Design the shaft that joins a gear to a small road wheel. All positions run outward from the gearbox joint.
- Bushes of 3 mm bore: an inner one at −1 to 2, pressed in from the gear side, which must not creep out; an outer one at 20.5 to 23.5.
- A closed end wall at −3.
- A plastic gear with a 3.96 bore at 13 to 16.8. The gearbox wall at 17 stops it outward.
- A plastic wheel with a 3.08 bore up to 26.7 and a 2.56 bore from 27.3 to 32.5. It goes on last, after the shaft has passed through the outer bush.
- 60 N across the shaft at 28, and 0.08 N m of torque.
- Damp floors. 400,000 a year.

The order of fitting shapes this shaft. The wheel's seat has to pass a 3 mm bush, and a knurl raised on 3 mm would jam there. So the seat steps down to 2.6 and can carry its knurl.

The middle is 4 mm thick from 2.3 to 16. It carries the gear, and its shoulder stands 0.3 from the inner bush, which therefore can't leave its seat. A short cone leads back down to 3 mm. The whole is 35 long and ends 0.5 short of the end wall.

The 60 N acts 6 mm from the middle of the outer bush: 60 × 6 / 2.65 = 136 MPa, which drawn steel wire stands easily.

At 400,000 a year, turning would waste steel and time. Cold heading squeezes both ends down from thicker wire, and C10C is soft enough for that. The two seats are then knurled, and plating keeps off rust.

The part in FreeCAD (millimetres):

```python
"""Axle. z runs outward from its inner end, which lies at -2.5 from the gearbox joint; AXLE_START, WAIST_Z and SEAT_Z count from the joint."""

import FreeCAD as App
import Part
from FreeCAD import Vector

AXLE_D = 3
AXLE_L = 35
AXLE_START = -2.5
WAIST_D, WAIST_Z = 4, (2.3, 16.5)  # the axle's middle carries the gear and keeps the inner bush in
SEAT_D, SEAT_Z = 2.6, 26.5  # the wheel's seat is stepped down, so that its knurl passes the bush


def lathed(*corners):
    """A solid of revolution about z from (r, z) corners."""
    points = [Vector(r, 0, z) for r, z in corners]
    face = Part.Face(Part.makePolygon(points + points[:1]))
    return face.revolve(Vector(0, 0, 0), Vector(0, 0, 1), 360)


def axle_profile():
    r, waist, seat, (z0, z1, z2) = AXLE_D / 2, WAIST_D / 2, SEAT_D / 2, (z - AXLE_START for z in (*WAIST_Z, SEAT_Z))
    return [(0, 0), (r - 0.3, 0), (r, 0.3), (r, z0), (waist, z0), (waist, z1 - 0.5), (r, z1), (r, z2), (seat, z2 + 0.5), (seat, AXLE_L - 0.3), (seat - 0.3, AXLE_L), (0, AXLE_L)]


result = lathed(*axle_profile())
Part.show(result)
```
